Each light square of a chessboard is built from four equal pieces round a dark core. This part is one of the four, and it carries the ornament: fine lines that form closed, concentric squares.

- Datum: the centre of the light square.
- Core: walnut, 12.4 mm square. It can be supplied as a long rod.
- Outside: 48 mm square, against plain tiles or, at the edge of the field, a plain border.
- Height: 3 mm, flush with those tiles, on a flat plywood panel.
- The ornament must survive 0.5 mm of sanding.
- Needed: 128 a board, 7,680 a year.

Lines that must survive sanding have to run through the full height. Birch plywood stood on edge has them already: the 13 plies of an 18 mm sheet show long grain and end grain in turn, and oil darkens the end grain.

For the lines to close into squares, they must run parallel to the long side and turn at the tile's diagonals. So the piece is a trapezoid with 45 degree ends, 48 mm along the outside and 12.4 mm against the core. Butted ends would break every line at the corner.

Its depth is (48 - 12.4) / 2 = 17.8 mm: the sheet less 0.2 mm, skimmed off the outside after gluing.

Nobody should handle 7,680 loose pieces. Four long strips are ripped with bevelled edges and glued round the rod, and the stick is sliced. Each slice holds four segments and their core.

The part in CadQuery (millimetres):

```python
"""Tile segment. A quarter of a light square: the plies stand on edge, parallel to its long side."""

import cadquery as cq

SQUARE = 48                 # suits a king with a base of 36 to 38
TILE_T = 3                  # thin, so that the backer holds the walnut still
PLY = 18                    # the sheet as measured, 17.5 to 18.7
SIZING = 0.2                # comes off each face of the glued stick
STICK = SQUARE + 2 * SIZING
CORE = STICK - 2 * PLY      # the rod takes up the sheet's tolerance and the sizing stock
SEGMENT_D = PLY - SIZING


def mitred(inside, width):
    """Outline of one side of a square frame, from the middle of its inner edge."""
    half = inside / 2
    return [(-half, 0), (-half - width, -width), (half + width, -width), (half, 0)]


segment = cq.Workplane("XY").polyline(mitred(CORE, SEGMENT_D)).close().extrude(TILE_T)

result = segment
```
